A thumb slide keeps a drive tray's handle shut. Datum: mid-width, mid-height, y into the bay; the slide moves 3 mm toward -x to release.

- Bezel: front face y = -18.6; room inside z = ±10.3. Rear-facing shoulders at y = -11.6 hold it in, in grooves to z = ±11.2 from x = -48.05 to -26.65.
- Handle: edge at x = -26.2. Its two hooks, at z = ±6 to 10, present forward faces at y = -14.6 and pull up to 28 N each. They must push the slide aside as the handle shuts.
- Return spring: 2.3 across, 12 long when fitted, from a wall at x = -49.3, centred on y = -17.55, z = 7.65. A shelf in the bezel, its front at y = -16.2, shuts it in from behind, from that wall to x = -40.8.
- Two 1.4 mm clear lenses show at x = -42.8 and -40.6, z = -7.5, and must stay put without glue. Behind the face their pipes turn toward -x, centred on y = -16 and -12.
- Thumb force at most 10 N. Front 26.1 high, partly open to air. V-0.
- 200,000 a year, 500 swaps.

The handle's pull should not bend the slide's face, so each bolt stands at the end of a runner whose barb holds in the bezel's groove. The 28 N passes almost straight from bolt to barb. At its root the bolt is 3.6 mm deep and 1.2 thick, and sees about 14 MPa.

PC-ABS V0 is injection moulded, with slides to clear the barbs. The runners are 1.2 mm thick and strain about 2.4% as they snap in. That happens once, but I want it tried on first mouldings.

The bolts overlap the hooks by 2.1 mm, so the 3 mm slide frees them with 0.9 to spare. Their fronts slope at 35°, which lets the closing handle push them aside, while their backs are square and hold.

A ridge 1.8 mm proud gives the thumb a hold, and a sunk arrow shows the way. The lens holes are 1.5 mm with three small crush ribs, so only the ribs are tight. A pocket holds the spring, a hood shades the lights, and a window 12 mm high passes air.

The part in FreeCAD (millimetres):

```python
"""Latch."""

import FreeCAD as App
import Part
from FreeCAD import Vector
from math import radians, tan

DRAFT = 0.5
PLAY = 0.2
HEIGHT = 26.1
BEZEL_FRONT = -18.6
ROOM_H = 20.6
ROOM_LEFT = -49.3
RIB = 1.3
FACE_Y, FACE_BACK, EDGE_R = -20.4, BEZEL_FRONT - PLAY, 0.4
WINDOW_H, WINDOW_MOUTH = 12, 15
WINDOW_LAND = 0.9  # the bevel ends in a land that fills
SEAM_X = -26.3
BAR_W = 3
BAR_T = 1.8
CATCH, CATCH_Y, CATCH_LAND, RAMP_ANGLE = 2.1, -14.6, 0.3, 35  # the latch's two bolts lie in front of the handle's two hooks
LATCH_LEFT = -49.5
RIDGE_W = 5
RIDGE_TOP_W = 3.6
RIDGE_Y = -22.2
ARROW_H, ARROW_W, ARROW_DEEP = 6, 2.5, 0.6
RIDGE_CORE_W, RIDGE_CORE_H = 1.8, 23
RUNNER_X, RUNNER_T, RUNNER_Y, ROOT_R = (-46, -26.7), 1.2, -8.6, 0.3
RUNNER_OUT = ROOM_H / 2 - PLAY
BARB, BARB_LAND, BARB_Y, BARB_X = 0.8, 1, -11.6, (-45, RUNNER_X[1])  # the ends of the barbs' grooves stop the latch
LENS_X, LENS_Z, PIPE_D = (-42.8, -40.6), -7.5, 1.4
PIPE_Y = (-16, -12)
PIPE_TIGHT = 0.08
LENS_HOLE_D, CRUSH_RIBS, CRUSH_W = 1.5, 3, 0.15  # each hole clears its lens, and only its crush ribs are tight on it
COIL_D = 2.3
COIL_L = 12
COIL_Z = RUNNER_OUT - RUNNER_T - COIL_D / 2 - 0.1
POCKET_T, HOOD_T = 1, 1.1


def span(y, x0, x1, z0, z1):
    """Draws a rectangle between these limits at the given y."""
    return Part.makePolygon([
        Vector(x0, y, z0), Vector(x1, y, z0), Vector(x1, y, z1), Vector(x0, y, z1), Vector(x0, y, z0)
    ])


def prism(points, direction):
    """Extrudes the closed outline through these points."""
    return Part.Face(Part.makePolygon(points + points[:1])).extrude(direction)


def drafted(x0, x1, z0, z1, end_y):
    """A block that rises from the back of the face to end_y and narrows by the draft."""
    inset = (end_y - FACE_BACK) * tan(radians(DRAFT))
    return Part.makeWedge(
        x0, FACE_BACK, z0, z0 + inset, x0 + inset,
        x1, end_y, z1, z1 - inset, x1 - inset,
    )


def window(x0, x1):
    """The bevelled opening in the face of handle and latch."""
    half = [(FACE_Y, WINDOW_MOUTH / 2), (FACE_BACK - WINDOW_LAND, WINDOW_H / 2), (FACE_BACK, WINDOW_H / 2)]
    outline = [(y, -z) for y, z in half] + half[::-1]
    return prism([Vector(x0, y, z) for y, z in outline], Vector(x1 - x0, 0, 0))


right, ridge_x, seat = SEAM_X - PLAY / 2, LATCH_LEFT + 0.2 + RIDGE_TOP_W / 2, ROOM_LEFT + COIL_L
bolt, ramp_y = SEAM_X + PLAY / 2 + CATCH, CATCH_Y - CATCH_LAND - (CATCH + PLAY) / tan(radians(RAMP_ANGLE))
face_t = FACE_BACK - FACE_Y

latch = Part.makeBox(
    right - LATCH_LEFT - RIDGE_W, face_t, HEIGHT, Vector(LATCH_LEFT + RIDGE_W, FACE_Y, -HEIGHT / 2)
)
edges = [
    e for e in latch.Edges
    if abs(e.CenterOfMass.y - FACE_Y) < 0.01 and abs(e.CenterOfMass.z) > HEIGHT / 2 - 0.01
]
latch = latch.makeFillet(EDGE_R, edges).cut(window(LATCH_LEFT + RIDGE_W, right))

# Thumb ridge with its arrow, cored from behind
top_h = HEIGHT - 0.2
ridge = Part.makeLoft([
    span(FACE_BACK, LATCH_LEFT, LATCH_LEFT + RIDGE_W, -HEIGHT / 2, HEIGHT / 2),
    span(FACE_Y, LATCH_LEFT, LATCH_LEFT + RIDGE_W, -HEIGHT / 2, HEIGHT / 2),
    span(RIDGE_Y, ridge_x - RIDGE_TOP_W / 2, ridge_x + RIDGE_TOP_W / 2, -top_h / 2, top_h / 2),
], True, True)
latch = latch.fuse(ridge).removeSplitter()
latch = latch.makeFillet(EDGE_R, [e for e in latch.Edges if abs(e.CenterOfMass.y - RIDGE_Y) < 0.01])
arrow = prism([
    Vector(ridge_x - ARROW_W / 2, RIDGE_Y, 0),
    Vector(ridge_x + ARROW_W / 2, RIDGE_Y, -ARROW_H / 2),
    Vector(ridge_x + ARROW_W / 2, RIDGE_Y, ARROW_H / 2),
], Vector(0, ARROW_DEEP, 0))
core = Part.makeBox(
    RIDGE_CORE_W, face_t, RIDGE_CORE_H,
    Vector(ridge_x + 0.2 - RIDGE_CORE_W / 2, FACE_Y, -RIDGE_CORE_H / 2),
)
latch = latch.cut(arrow).cut(core)

# Two runners, whose barbs snap into the bezel's grooves
root = RUNNER_OUT - RUNNER_T / 2
for z in (-root, root):
    latch = latch.fuse(drafted(RUNNER_X[0], RUNNER_X[1], z - RUNNER_T / 2, z + RUNNER_T / 2, RUNNER_Y))
latch = latch.removeSplitter()
edges = [
    e for e in latch.Edges
    if abs(e.CenterOfMass.y - FACE_BACK) < 0.01
    and abs(abs(abs(e.CenterOfMass.z) - root) - RUNNER_T / 2) < 0.01
]
latch = latch.makeFillet(ROOT_R, edges)
barb = prism([
    Vector(BARB_X[0], BARB_Y, root),
    Vector(BARB_X[0], RUNNER_Y, root),
    Vector(BARB_X[0], BARB_Y + BARB_LAND, RUNNER_OUT + BARB),
    Vector(BARB_X[0], BARB_Y, RUNNER_OUT + BARB),
], Vector(BARB_X[1] - BARB_X[0], 0, 0))
latch = latch.fuse(barb).fuse(barb.mirror(Vector(0, 0, 0), Vector(0, 0, 1)))

# Each runner ends in a bolt, so that the handle pulls in line with the barbs; the window's bar ties the two
for z in (RUNNER_OUT - RUNNER_T, -RUNNER_OUT):
    latch = latch.fuse(prism([
        Vector(right - BAR_W, FACE_BACK, z),
        Vector(right, FACE_BACK, z),
        Vector(right, ramp_y, z),
        Vector(bolt, CATCH_Y - CATCH_LAND, z),
        Vector(bolt, CATCH_Y, z),
        Vector(right - BAR_W, CATCH_Y, z),
    ], Vector(0, 0, RUNNER_T)))
latch = latch.fuse(Part.makeBox(BAR_W, BAR_T, 2 * root, Vector(right - BAR_W, FACE_BACK, -root)))
latch = latch.removeSplitter()

for x in LENS_X:
    front, to_back = Vector(x, FACE_Y, LENS_Z), Vector(0, 1, 0)
    lens_hole = Part.makeCylinder(LENS_HOLE_D / 2, face_t, front, to_back)
    for i in range(CRUSH_RIBS):
        rib = Part.makeBox(
            2 * CRUSH_W, face_t, CRUSH_W,
            Vector(x + LENS_HOLE_D / 2 - CRUSH_W, FACE_Y, LENS_Z - CRUSH_W / 2),
        )
        lens_hole = lens_hole.cut(rib.rotated(front, Vector(0, -1, 0), -90 + i * 360 / CRUSH_RIBS))
    pipe = Part.makeCylinder((PIPE_D - PIPE_TIGHT) / 2, face_t, front, to_back)
    latch = latch.cut(lens_hole.fuse(pipe).removeSplitter())

# The spring's pocket, and opposite it a hood that shades the light pipe
floor = COIL_Z - COIL_D / 2 - 0.1
pocket = prism([
    Vector(RUNNER_X[0], FACE_BACK, floor - POCKET_T),
    Vector(seat + RIB, FACE_BACK, floor - POCKET_T),
    Vector(seat + RIB, FACE_BACK, root),
    Vector(seat, FACE_BACK, root),
    Vector(seat, FACE_BACK, floor),
    Vector(RUNNER_X[0], FACE_BACK, floor),
], Vector(0, COIL_D, 0))
hood = drafted(RUNNER_X[0], seat + RIB, -floor, HOOD_T - floor, PIPE_Y[1] + PIPE_D / 2)
latch = latch.fuse(pocket).fuse(hood)

result = latch.removeSplitter()
Part.show(result)
```
